This is the fan wheel of a small suction blower in a robot vacuum cleaner. Air enters from below through an eye 40 mm across and leaves outward into a scroll.

Take the scroll's floor as zero. Its cover is at 11 mm. The scroll wall has a radius of 34.5 mm about a point 3 mm off the shaft. Just inside it a rib of the cover reaches down to 10.2 mm; at its nearest it is 30.1 mm from the shaft's axis. The motor comes up from below with a 2.3 mm knurled shaft that ends at 10.2 mm. Its two screw heads, up to 10.5 mm from the axis, reach 2.6 mm high.

The motor gives 3 mN m at 13,000 rpm, anticlockwise seen from above; allow for 15,000 rpm. We hope for 0.01 bar. The air has passed a fine filter. The wheel must hold on the shaft by itself and never touch floor or cover. We build 60,000 a year.

Pressure comes from tip speed, so the wheel is nearly as large as the scroll allows: 58 mm, which leaves 2.5 mm to the wall at the narrowest place. The cover's rib is nearer, 1.1 mm outside the wheel's rim, and ends level with the wheel's top, so a rim that rises a little still passes inside it. At 13,000 rpm the tip runs at 39 m/s, and 1.2 x 39² = 1.8 kPa is the ceiling for pressure. Reaching 0.01 bar is plausible and has to be tested.

Nine blades, 1.5 mm thick, hang from a back plate and curve backward, which limits the power taken from a weak motor. They begin about 14 mm from the axis, clear of the screw heads, and end 0.8 mm above the floor.

The blades pull outward below the plate and so try to dish its rim up into the cover, 0.8 mm away. The plate is 2.5 mm thick to resist that.

It is one ABS moulding, open from below, so it needs no slides. The hub grips the shaft over 8.2 mm in a 2.27 mm bore. The gate is on the hub's back, close to the axis.

The model, in OpenSCAD:

```openscad
// Impeller. Backward-curved blades hang from the back plate; it turns anticlockwise seen from above.

$fn = 96;
eps = 0.01;

DRAFT = 1;
IMPELLER_R = 29;
BLADES = 9;
IMPELLER_TOP = 10.2;
BACK_PLATE_T = 2.5;  // the plate keeps the blades from dishing it into the cover
BLADE_T = 1.5;
BLADE_END = 0.8;
HUB_D = 6.4;
HUB_END = 2;
HUB_DRAFT = 3;
BORE_D = 2.27;

under = IMPELLER_TOP - BACK_PLATE_T;

function polar(r, angle) = r * [cos(angle), sin(angle)];

// Centre of the circle through three points
function arc_centre(a, b, c) =
    let (u = b - a, v = c - b, m = (b * b - a * a) / 2, n = (c * c - b * b) / 2)
    [m * v[1] - n * u[1], u[0] * n - v[0] * m] / cross(u, v);

// Radius at height z of a wall that has diameter d at the plate and narrows downward
function drafted_r(d, z, draft = DRAFT) = d / 2 - (under - z) * tan(draft);

// Blade spine
spine_start = polar(15, 0);
spine_end = polar(IMPELLER_R - 1, -42);
spine_centre = arc_centre(spine_start, polar(22, -24), spine_end);
spine_r = norm(spine_start - spine_centre);
start_angle = atan2(spine_start[1] - spine_centre[1], spine_start[0] - spine_centre[0]);
end_angle = atan2(spine_end[1] - spine_centre[1], spine_end[0] - spine_centre[0]);

// A round post that hangs from the plate, rooted slightly inside it
module post(d, z, draft = DRAFT) {
    translate([0, 0, z])
        cylinder(h = under + eps - z, r1 = drafted_r(d, z, draft), r2 = drafted_r(d, under + eps, draft));
}

module blade() {
    tip = drafted_r(BLADE_T, BLADE_END);
    root = drafted_r(BLADE_T, under + eps);
    translate(spine_centre) {
        rotate(end_angle)
            rotate_extrude(angle = start_angle - end_angle, $fn = 360)
                polygon([
                    [spine_r - tip, BLADE_END],
                    [spine_r + tip, BLADE_END],
                    [spine_r + root, under + eps],
                    [spine_r - root, under + eps]
                ]);
        for (a = [start_angle, end_angle])
            rotate(a)
                translate([spine_r, 0, 0])
                    post(BLADE_T, BLADE_END);
    }
}

difference() {
    union() {
        translate([0, 0, under])
            cylinder(h = BACK_PLATE_T, r = IMPELLER_R, $fn = 360);
        for (k = [0 : BLADES - 1])
            rotate(k * 360 / BLADES)
                blade();
        post(HUB_D, HUB_END, HUB_DRAFT);
    }
    translate([0, 0, HUB_END - eps])
        cylinder(h = IMPELLER_TOP - HUB_END + 2 * eps, d = BORE_D);
}
```
